- Part of a small camera gimbal: it hangs from the yaw motor and carries the pitch motor beside the camera.
- Datum: centre of the yaw motor's output face, which looks down; x forward, z up, y to the side.
- Yaw output: 23 mm across, three M2 threads 3 mm deep at radius 8.3, and a 3 mm hollow shaft for two 0.9 mm leads.
- Yaw stop: the housing above has a recess out to radius 14.6, from z = 5 to 8. It is open over 330°; its 30° land, at the rear, must stop this link at 150° each way.
- Pitch motor: 23 mm across, 16 long, output face at y = 17.5, z = -42, looking toward -y. It is fixed by three M2 screws from behind, through a 1 mm circuit board whose plug must stay reachable.
- The camera, radius 24.5, with a lens barrel that sweeps out to radius 34.8, turns about the pitch axis, centred at y = -9. Its 30° stop finger, at radius 12.2 to 14, points to the rear when the lens looks down. It must be halted after 140° of travel, from 25° behind straight down to 115° ahead of it.
- Peak torque 0.037 N m. Outdoors; 100 a year.

Two motor seats at right angles, joined by a bent arm with a cable way inside, would take several machined pieces. Printed in PA12 powder it is one, and the torque is small enough for plastic.

A cap 28 mm across encloses the yaw output. The screws' heads sit 5 mm below the motor's face, so M2 x 8 screws reach 3 mm into the threads. A finger spanning 30° rises from the rim to z = 7.5 and meets the land in the housing above at 150° each way.

The arm is 14 mm wide and passes round the camera's side. It ends in a cup 29 mm across for the pitch motor. Three bosses hold motor and board; between them the back is open for the plug, with a recess for a thin lid. A recess in the cup's rim spans 170°, which gives the camera's 30° finger its 140°. At the forward stop the lens barrel is still 3 mm below the cap.

A 4 mm duct runs from the hollow shaft through the arm to the cup. Its bends have a 4.5 mm radius, five times the leads' diameter.

The model, in CadQuery:

```python
"""Yaw link."""

import cadquery as cq


class Swing:
    def __init__(self, range, cup_end, finger_at, clock):
        self.range = range
        self.cup_end = cup_end
        self.finger_at = finger_at
        self.clock = clock


SKIN = 1.5
CLEAR = {2: 2.4, 2.5: 2.9, 3: 3.4, 4: 4.5, 5: 5.5}
YAW_Z = 402
TILT_Y = 17.5
TILT_Z = 360
DRIVE_D, DRIVE_L, DRIVE_ROOM, CUP_BACK, DRIVE_SCREW_R = 23, 16, 24.4, 7, 8.3
MINI_DISC = 3
DUCT = 4
DUCT_BEND = 4.5
DUCT_Z = -2.6
CUP_LID_D = 25.4
ENCODER_T = 1
ENCODER_SEAT = 3
YAW = Swing((-150, 150), 11, 0, 90)
TILT = Swing((-25, 115), 11.5, 270, 0)
FINGER_R, FINGER_ARC, FINGER_L = 14, 30, 2.5
YAW_CAP_D = 28
TILT_CUP_D = 29
DOWN = (0, 0, -1)

SCREW_SEAT = 5
YAW_DRIVE = cq.Location(cq.Plane((0, 0, DRIVE_L), (1, 0, 0), DOWN))
TILT_DRIVE = cq.Location(cq.Plane((0, DRIVE_L, 0), DOWN, (0, -1, 0)))
TILT_FROM_YAW = (0, TILT_Y, TILT_Z - YAW_Z)


def cylinder(d, start, end):
    """A round piece along Z."""
    return cq.Workplane("XY", origin=(0, 0, start)).circle(d / 2).extrude(end - start)


def drive_cup(d, swing, edge):
    """The housing on a drive's fixed side, as a solid."""
    return cylinder(d, -CUP_BACK, swing.cup_end).faces("<Z").edges().chamfer(edge)


def sector(profile, start, arc):
    """A part of a ring, from its section as (diameter, height)."""
    return (
        cq.Workplane("XZ")
        .polyline([(d / 2, z) for d, z in profile])
        .close()
        .revolve(arc, (0, 0, 0), (0, 1, 0))
        .rotate((0, 0, 0), (0, 0, 1), start)
    )


def stop_finger(swing, root):
    """Reaches from the link on a drive's output, at the height root, into the cup's recess."""
    tip, out = swing.cup_end - FINGER_L, 2 * FINGER_R
    return sector(
        [(DRIVE_ROOM, tip), (out, tip), (out, root), (DRIVE_ROOM, root)],
        swing.finger_at - FINGER_ARC / 2,
        FINGER_ARC,
    )


def cup_room(swing):
    """Room for a drive and its stop; behind the encoder it is open but for three bosses, so that the leads can be plugged in."""
    (low, high), floor, out = swing.range, swing.cup_end - FINGER_L - 0.5, 2 * FINGER_R + 1.2
    recess = sector(
        [(DRIVE_D, floor), (out, floor), (out, swing.cup_end), (DRIVE_D, swing.cup_end)],
        swing.finger_at + low - FINGER_ARC / 2,
        high - low + FINGER_ARC,
    )
    bosses = (
        cq.Workplane("XY", origin=(0, 0, -ENCODER_SEAT))
        .polarArray(DRIVE_SCREW_R + 3, 0, 360, 3)
        .slot2D(6 + 4.6, 4.6)
        .polarArray(DRIVE_SCREW_R, 0, 360, 3)
        .circle(CLEAR[2] / 2)
        .extrude(ENCODER_SEAT - ENCODER_T)
    )
    lid_top = SKIN - CUP_BACK
    return (
        cylinder(DRIVE_D + 0.3, -CUP_BACK, MINI_DISC)
        .union(cylinder(DRIVE_ROOM, MINI_DISC, DRIVE_L))
        .union(recess)
        .cut(bosses)
        .union(cylinder(CUP_LID_D + 0.3, lid_top - 2 * SKIN, lid_top))
    )


def cap_room(swing):
    """Room in the link on a drive's output, for the rotor and its three screws."""
    screws = (
        cq.Workplane("XY", origin=(0, 0, DRIVE_L - 1))
        .polarArray(DRIVE_SCREW_R, swing.clock, 360, 3)
        .circle(CLEAR[2] / 2)
        .extrude(SCREW_SEAT + 2)
    )
    heads = (
        cq.Workplane("XY", origin=(0, 0, DRIVE_L + SCREW_SEAT))
        .polarArray(DRIVE_SCREW_R, swing.clock, 360, 3)
        .circle(2.15)
        .extrude(6.5)
    )
    return (
        cylinder(DRIVE_ROOM, 6, DRIVE_L - 1.5)
        .union(cylinder(DRIVE_D + 0.3, DRIVE_L - 1.5, DRIVE_L))
        .union(screws)
        .union(heads)
    )


def duct(points):
    """A way with round bends for the leads through a printed link, open at both ends."""
    path = cq.Wire.makePolygon([cq.Vector(*p) for p in points]).fillet(DUCT_BEND)
    return cq.Workplane("XY", origin=points[0]).circle(DUCT / 2).sweep(path)


YAW_DUCT_Y = TILT_Y + DRIVE_L - DUCT_Z
YAW_DUCT = [(0, 0, 3), (0, 0, -4), (0, 17, -4), (0, 29, -13), (0, YAW_DUCT_Y, -26), (0, YAW_DUCT_Y, TILT_FROM_YAW[2] + 10)]

tilt = cq.Location(TILT_FROM_YAW) * TILT_DRIVE

arm = (
    cq.Workplane("YZ")
    .polyline([(8, 3), (19, 3), (37, -12), (40.2, -31), (28, -31), (26, -18), (16, -10), (8, -10)])
    .close()
    .extrude(7, both=True)
)
for y, z, radius in [(19, 3, 14), (37, -12, 18), (26, -18, 14), (16, -10, 10)]:
    arm = arm.edges("|X").edges(cq.selectors.NearestToPointSelector((0, y, z))).fillet(radius)
arm = arm.faces("<X or >X").edges("not(<Y or <Z)").fillet(2)

cap = cylinder(YAW_CAP_D, -11, 4.3).faces("<Z").edges().fillet(2)

link = (
    arm.union(cap)
    .union(drive_cup(TILT_CUP_D, TILT, 0.8).val().moved(tilt))
    .cut(cap_room(YAW).val().moved(YAW_DRIVE))
    .cut(cup_room(TILT).val().moved(tilt))
    .union(stop_finger(YAW, YAW.cup_end + 1).val().moved(YAW_DRIVE))
    .cut(duct(YAW_DUCT))
)

result = link
```
